Behind an opening 148 wide and 110 high in a cabinet's rear panel sit a breaker and two fuse holders with live terminals. We want a guard over the opening that leaves only their fronts accessible. It has to come off with a screwdriver to reach the terminals.

Datum: the opening's centre, on the panel's outer face. The fronts together are 144 × 45 and stand up to 12.5 proud. The panel is earthed and has M4 threads at 60 to either side and 63 above and below. The breaker's handle swings up and down and reaches 21 out at mid-travel; a passing knock mustn't hit it from the side. A locking plate, 56 high and 1.5 thick, slides sideways across the fronts with its near face 14.5 out, and needs guiding. Indoors, IP20. One per cabinet, 2,000 a year.

Cover, bumper and guide fit in one folded piece of 1.5 mm DC01, laser-cut, deburred and powder-coated. As steel over live terminals it must be earthed, which its screws do through the panel's threads. So the powder is masked off in a ring of 10 under each screw head, and the threads are kept bare too.

The plate is 162 × 140 and overlaps the opening by 7 at the sides and 15 above and below, where the four screws pass. Its window of 145 × 46 leaves 0.5 round the fronts, too little for a finger.

At each side a cheek 76 long folds out to 22. That is 1 beyond the handle at mid-travel, where it reaches furthest, so a knock from the side meets steel first.

Each cheek has a slot of 57 × 2.5, from 14 to 16.5 off the panel. It guides the locking plate with 0.5 play all round. That leaves 9.5 of cheek at both ends of the slot and 5.5 outside it. The cheeks' outer corners are rounded to 3, since hands work there.

CAD program (CadQuery, mm):

```python
"""Breaker guard. Covers the terminals of breaker and fuse holders. Its cheeks keep knocks off the handle and guide the locking plate, called the hatch below."""

import cadquery as cq

SIDES = (-1, 1)
DEPTH = 590
FASCIA_DEPTH = 26
SKIN = 1
FRAME = 1.5
FIT = 0.3  # room between the rear panel and the cabinet's covers, which fold round it
BACK = DEPTH - FASCIA_DEPTH
REAR = BACK - SKIN - FIT  # outer face of the rear panel
REAR_IN = REAR - FRAME
CLEAR = {3: 3.4, 4: 4.5, 5: 5.5, 6: 6.6, 8: 9}
CORNER = 3  # radius of blank corners that a hand or a wire meets
NOSE_WINDOW = (145, 46)
GUARD, GUARD_CHEEK, GUARD_SCREWS = (168, 140), (76, 22), (120, 126)
GUARD_HOLES = [(i * GUARD_SCREWS[0] / 2, j * GUARD_SCREWS[1] / 2) for i in SIDES for j in SIDES]
HATCH = (206, 56)
HATCH_PLAY = 0.5
STANDOFF_L = 16
HATCH_Y = REAR_IN + STANDOFF_L

STANDING = (True, True, False)

# the two cheeks and their bends, as one channel
inside = (
    cq.Workplane("XY", origin=(0, 0, FRAME))
    .box(GUARD[0] - 2 * FRAME, GUARD_CHEEK[0], GUARD_CHEEK[1], centered=STANDING)
    .edges("|Y and <Z")
    .fillet(FRAME)
)
cheeks = (
    cq.Workplane("XY")
    .box(GUARD[0], *GUARD_CHEEK, centered=STANDING)
    .edges("|Y and <Z")
    .fillet(2 * FRAME)
    .cut(inside)
    .edges("|X and >Z")
    .fillet(CORNER)
)

hatch_slot = (
    cq.Workplane("YZ")
    .center(0, HATCH_Y - REAR + FRAME / 2)
    .rect(HATCH[1] + 2 * HATCH_PLAY, FRAME + 2 * HATCH_PLAY)
    .extrude(GUARD[0], both=True)
)

guard = (
    cq.Workplane("XY")
    .box(GUARD[0] - 4 * FRAME, GUARD[1], FRAME, centered=STANDING)
    .edges("|Z")
    .fillet(CORNER)
    .union(cheeks)
    .copyWorkplane(cq.Workplane("XY"))
    .rect(*NOSE_WINDOW)
    .cutBlind(FRAME)
    .pushPoints(GUARD_HOLES)
    .circle(CLEAR[4] / 2)
    .cutBlind(FRAME)
    .cut(hatch_slot)
)

result = guard
```
